Lower half of a radar antenna's case, for a crawler that works in sewers. Origin at the centre of its underside, z up toward the pipe wall.

Below it is a carrier plate of 180 x 112 with M5 screws at (±81, ±47), and a lead that enters through an M12 gland at (-16, 59). Inside, a metal plate of 260 x 150 with corner radius 20 rests at z = 36, fixed by M3 screws at (±108, ±68). Two radar modules hang under it at x = ±64, each 70 x 124, down to z = 12. The upper half has a rim of 298.6 x 168.6 with corner radius 26.3. It sits on a 2 mm squeezed gasket whose seat is at z = 54, with M4 screws at (±135, ±70). Round each of these screws it has a stop 8 across, which rests on the seat and carries the load past the gasket.

The case must keep water out to IP67 and bear 730 N pressed down through it onto the carrier. It should be light, as it rides on a long arm. We build 40 a year, and there is no money for a mould.

Forty cases a year without a mould, with thin walls and pads that overhang the inside, point to printing from nylon powder. PA12 is light, and a coat of paint seals its pores.

The walls and floor are 3 mm. From z = 42 the outside steps out by 2.5 to a band of 302 x 172, which gives the gasket its seat. A lip 3 high round the seat locates the upper half with 0.4 of play. The four M4 screws go into pads that grow out of the wall only above z = 38, so the room below stays clear.

Pillars 9 across carry the metal plate at z = 36. The bosses for the carrier's screws stop at 11.5, just under the modules. All threads are heat-set inserts. The lower edge is rounded by 14. The 730 N comes down the walls and reaches the carrier through the 3 mm floor, which is the spot to load-test. As drawn, the floor is too thin for it. The long walls stand 26 outside the carrier's edge. With half the load on each, spread over the carrier's length of 180, the floor bends there with 365 x 26 / (180 x 3² / 6) = 35 MPa. Printed PA12 breaks at about 45, and the load won't spread so evenly. The floor must grow inward to 6 mm. That brings the stress down to 9 MPa, adds about 0.14 kg and still leaves 6 mm under the modules.

The model, in FreeCAD:

```python
"""Antenna tub."""

import FreeCAD as App
import Part
from FreeCAD import Vector
from math import copysign, cos, pi, sin

GLAND_M = 12
CRADLE_HOLES = [(x, y) for x in (-81, 81) for y in (-47, 47)]
CASE_L, CASE_W, CASE_R, CASE_WALL = 302, 172, 28, 3
BAND_Z = 42
TUB_H = 57
SEAT_Z = 54
CASE_PAD = 16
CASE_SCREWS = [(x, y) for x in (-135, 135) for y in (-70, 70)]
PILLARS = [(x, y) for x in (-108, 108) for y in (-68, 68)]
PLANE_Z = 36
CASE_GLAND = (-16, 59)  # in the floor
Z = Vector(0, 0, 1)
BOTH = (-1, 1)


def oblong(length, width, radius, z):
    """A rectangle with round corners, centred on the z axis."""
    arcs = []
    for k, (sx, sy) in enumerate(((1, 1), (-1, 1), (-1, -1), (1, -1))):
        centre = Vector(sx * (length / 2 - radius), sy * (width / 2 - radius), z)
        arcs.append([centre + Vector(cos(a), sin(a), 0) * radius for a in (k * pi / 2, (k + 0.5) * pi / 2, (k + 1) * pi / 2)])
    edges = []
    for k, arc in enumerate(arcs):
        edges.append(Part.Arc(*arc).toShape())
        edges.append(Part.LineSegment(arc[2], arcs[(k + 1) % 4][0]).toShape())
    return Part.Face(Part.Wire(edges))


def case_solid(inset, low, high, below=0):
    """A layer of the antenna's case; its lower edge may be rounded."""
    face = oblong(CASE_L - 2 * inset, CASE_W - 2 * inset, CASE_R - inset, low)
    solid = face.extrude(Z * (high - low))
    if below:
        solid = solid.makeFillet(below, [e for e in solid.Edges if abs(e.CenterOfMass.z - low) < 1e-3])
    return solid


def case_pad(x, y, low, high):
    """Round toward the inside, and run out square into the wall."""
    out = Vector(x - copysign(CASE_L / 2 - CASE_R, x), y - copysign(CASE_W / 2 - CASE_R, y), 0)
    out.normalize()
    screw = Vector(x, y, low)
    side = Z.cross(out) * (CASE_PAD / 2)
    a, b = screw + side, screw - side
    c, d = b + out * CASE_PAD, a + out * CASE_PAD
    edges = [
        Part.Arc(a, screw - out * (CASE_PAD / 2), b).toShape(),
        Part.LineSegment(b, c).toShape(),
        Part.LineSegment(c, d).toShape(),
        Part.LineSegment(d, a).toShape(),
    ]
    return Part.Face(Part.Wire(edges)).extrude(Z * (high - low))


def case_room(low, high):
    """The inside of the case at its seam, with a pad for each screw."""
    return case_solid(5.5, low, high).cut([case_pad(x, y, low - 1, high + 1) for x, y in CASE_SCREWS])


def cylinders(points, d, low, high):
    return [Part.makeCylinder(d / 2, high - low, Vector(x, y, low)) for x, y in points]


def make_antenna_tub():
    part = case_solid(2.5, 0, BAND_Z, below=14)
    part = part.fuse(case_solid(0, BAND_Z, TUB_H)).removeSplitter()
    part = part.cut(case_solid(2.5 + CASE_WALL, CASE_WALL, BAND_Z - 4, below=11))
    part = part.cut(case_room(BAND_Z - 4, TUB_H))
    part = part.cut(case_solid(1.3, SEAT_Z, TUB_H)).removeSplitter()

    posts = cylinders(PILLARS, 9, 2, PLANE_Z)
    posts += cylinders(CRADLE_HOLES, 14, 0, 11.5)
    part = part.fuse(posts).removeSplitter()

    cuts = cylinders(PILLARS, 4, PLANE_Z - 8, PLANE_Z)  # holes for heat-set inserts
    cuts += cylinders(CASE_SCREWS, 5, SEAT_Z - 9, SEAT_Z)
    cuts += cylinders(CRADLE_HOLES, 6, 0, 9)
    cuts += cylinders([CASE_GLAND], GLAND_M + 0.5, 0, CASE_WALL)
    for side in BOTH:  # marks of the antenna's middle
        x = side * (CASE_L / 2 - 2.5 - 0.75)
        y = side * (CASE_W / 2 - 2.5 - 0.75)
        cuts.append(Part.makeBox(1.5, 2.5, 14, Vector(x - 0.75, -1.25, 30 - 7)))
        cuts.append(Part.makeBox(2.5, 1.5, 14, Vector(-1.25, y - 0.75, 30 - 7)))
        cuts.append(Part.makeBox(2.5, 10, 1, Vector(-1.25, side * (CASE_W / 2 - 22) - 5, 0)))
    return part.cut(cuts).removeSplitter()


result = make_antenna_tub()
Part.show(result)
```
